- This plate joins three things at a robot's shoulder: the reducer's fixed carrier, the turntable's cheek and the servo motor. It centres them on one axis and seals in the reducer's grease.
- Distances run along that axis, from the arm's middle plane.
- Carrier: face at 106, with a recess of 60, 4 deep; twelve M10 threads on a 90 circle, for screws of class 12.9.
- Cheek: bore 134 from 113 to 125; seat at 125, in a recess of 177; twelve M8 threads on a 160 circle, in threes at 0° and ±17° from each side of the motor.
- Motor: face at 137, flange 130 square, pilot 110 x 5, four M8 on a 145 circle.
- The input gear's hub, 35 across, needs a seal 35 x 52 x 7.
- Used grease leaves through a 7 mm hole in the cheek, at 119 along the axis and 60° anticlockwise from the middle of one side of the motor, seen from the motor.
- Peak torque 1,960 Nm; 200 a year.

The peak torque passes from the carrier into the cheek, as 3.6 kN on each M10 and 2.0 kN on each M8. The M10 screws decide the material. At about 45 kN of preload, each head presses on 106 mm² with some 420 MPa. That would crush aluminium, so the plate is C45.

One turned piece carries all the centring: a spigot of 60 mm for the carrier, 134 mm for the cheek, and a bore of 110 mm for the motor. The bore is 16 mm deep, so the M10 heads lie inside it and end 1 mm short of the motor's pilot. The M8 heads stand beside the motor's flange, 5 mm clear.

The seal sits in a 52 mm step behind the carrier screws. A slanted 5 mm hole leads grease from the seal's inner side to the rim. Its mouth lies at 117.5, which is 1.5 mm nearer the carrier than the middle of the cheek's hole. At 119 the drill would cut 0.7 mm into the edge of the seat at 125 on its way in; at 117.5 it clears the flange by 0.8 mm, and the hole still opens into the cheek's. The carrier's face, the cheek's seat and the 134 mm spigot are laid in flange sealant, kept clear of the hole, or grease would creep out through the spigot's play. The plate is turned from a sawn blank, then drilled, tapped and blackened.

The part in FreeCAD (millimetres):

```python
"""Motor plate."""

import math
import FreeCAD as App
import Part
from FreeCAD import Vector

UP = Vector(0, 0, 1)
LEAD_IN = 0.5      # chamfer on shaft ends, spigots and seats
PLAY = 0.04        # comes off a spigot
WIDE_PLAY = 0.16   # comes off a spigot over 100 across
CLEAR = {3: 3.4, 4: 4.5, 5: 5.5, 6: 6.6, 8: 9, 10: 11, 12: 13.5, 16: 18}


def polar(r, angle):
    return r * math.cos(math.radians(angle)), r * math.sin(math.radians(angle))


def slanted(angle):
    return Vector(math.cos(math.radians(angle)), 0, math.sin(math.radians(angle)))


def on_z(z, spots):
    return [Vector(x, y, z) for x, y in spots]


def circle_of(d, count, start=0):
    return [polar(d / 2, start + 360 * k / count) for k in range(count)]


def drilled(d, depth, way, at):
    return [Part.makeCylinder(d / 2, depth, p, -way) for p in at]


def clearance(m, depth, way, at):
    return drilled(CLEAR[m], depth, way, at)


MOTOR_PILOT = 110
MOTOR_BOLTS = 145
CHEEK_IN = 113
CHEEK_SEAT = 125
PLATE_ANGLES = [a + b for a in range(0, 360, 90) for b in (-17, 0, 17)]
PLATE_BOLTS = [polar(80, a) for a in PLATE_ANGLES]
PLATE_PORT_ANGLE = 60             # grease leaves each reducer through motor plate and cheek
CARRIER_FACE = 106
MOTOR_SEAT = 137
RV_CARRIER_BOLTS = circle_of(90, 12, 15)
# diameter, from z, to z
OUTSIDE = [(60 - PLAY, 102.5, CARRIER_FACE), (134 - WIDE_PLAY, CARRIER_FACE, CHEEK_SEAT), (175, CHEEK_SEAT, MOTOR_SEAT)]
INSIDE = [(40, 102.5, 114), (52, 114, 121), (MOTOR_PILOT, 121, MOTOR_SEAT)]


def section_of(outside, inside):
    """The outline of a turned shape in the XZ plane, with a lead-in on each outer corner that has room for it."""
    points = [Vector(d / 2, 0, z) for d, a, b in outside for z in (a, b)]
    points += [Vector(d / 2, 0, z) for d, a, b in inside[::-1] for z in (b, a)]
    out = []
    for before, here, after in zip(points[-1:] + points, points, points[1:] + points[:1]):
        u, v = here - before, after - here
        if u.x * v.z - u.z * v.x > 0 and min(u.Length, v.Length) >= 2:
            out += [here - u * (LEAD_IN / u.Length), here + v * (LEAD_IN / v.Length)]
        else:
            out.append(here)
    return out


section = section_of(OUTSIDE, INSIDE)
plate = Part.Face(Part.makePolygon(section + section[:1])).revolve(Vector(0, 0, 0), UP, 360)

holes = clearance(10, 121 - CARRIER_FACE, UP, on_z(121, RV_CARRIER_BOLTS))
holes += clearance(8, 12, UP, on_z(MOTOR_SEAT, PLATE_BOLTS))
holes += drilled(8, 12, UP, on_z(MOTOR_SEAT, circle_of(MOTOR_BOLTS, 4, 45)))      # tapped M8 through

port_way = App.Rotation(UP, PLATE_PORT_ANGLE).multVec(slanted(12))
port_z = (CHEEK_IN + CHEEK_SEAT) / 2 - 1.5      # off the middle of the cheek's hole, so that the drill clears the flange
holes += drilled(5, 50, port_way, on_z(port_z, [polar(67.5, PLATE_PORT_ANGLE)]))

result = plate.cut(holes).removeSplitter()
Part.show(result)
```
